This is the inner length of a hexacopter's folding arm, between the hub and the fold joint, and 900 are needed a year. With the datum at its inner end, it is bonded in a 30.1 mm bore up to 55 mm, carries a bonded collar of 30.1 mm bore from 182 to 214 mm, and is clamped in a 30.04 mm bore over its last 46 mm, up to a stop at 298 mm; M3 lock screws enter it level from one side at 45 mm and from both sides at 274 mm. The rotor pushes up with 170 N at 702 mm from the datum, and a loose twist of leads, 22 mm across, must lie inside.

The bores fix the outside at 30 mm, so the wall is the real choice. The worst bending is where the tube leaves its inner bore: 170 N x (702 - 55) mm = 110 N m.

A 1.5 mm wall has a section modulus of 912 mm³ and sees 121 MPa, against a yield of about 275 for 6061-T6. A 1 mm wall would see 172 MPa and give the clamp less to grip. The 27 mm bore leaves 2.5 mm all round the leads.

It is stock tube, sawn to 298 mm, with three 3.1 mm holes drilled in a jig. The holes are in the sides at mid-height, where upward thrust puts almost no bending stress in the wall. The screw tips enter them, so the tube can neither turn nor slide if a bond or clamp lets go.

CAD program (build123d, mm):

```python
"""Inner tube."""

from build123d import *

ARM_D = 30
ARM_WALL = 1.5
LOCK_HOLE = 3.1
BLOCK_IN = 96
BLOCK_LIP = 2
BLOCK_LOCK_R = 143
FOLD_R = 410
SLEEVE_R = 18
TUBE_STOP = 14
FOLD_LOCK_X = 38
UP = (0, 0, 1)
SIDES = (-1, 1)
INNER_TUBE = (BLOCK_IN + BLOCK_LIP, FOLD_R - TUBE_STOP)


def at(x, y, z, way=UP, x_way=None):
    """A place whose z points that way."""
    return Location(Plane(origin=(x, y, z), z_dir=way, x_dir=x_way))


def drilling(d, depth, places):
    """Flat-bottomed holes, each sunk against its place's z."""
    return [place * Solid.make_cylinder(d / 2, depth, Plane.XY.offset(-depth)) for place in places]


def lock_places(xs, radius=SLEEVE_R):
    return [at(x, side * radius, 0, (0, side, 0)) for x in xs for side in SIDES]


INNER_LOCKS = lock_places([BLOCK_LOCK_R - INNER_TUBE[0]])[:1] + lock_places([FOLD_R - FOLD_LOCK_X - INNER_TUBE[0]])
d = ARM_D
wall = ARM_WALL
length = INNER_TUBE[1] - INNER_TUBE[0]
holes = [(LOCK_HOLE, 6, INNER_LOCKS)]

with BuildPart() as piece:
    with BuildSketch(Plane.YZ):
        Circle(d / 2)
        Circle(d / 2 - wall, mode=Mode.SUBTRACT)
    extrude(amount=length)
    for hole in holes:
        add(drilling(*hole), mode=Mode.SUBTRACT)

result = piece.part
```
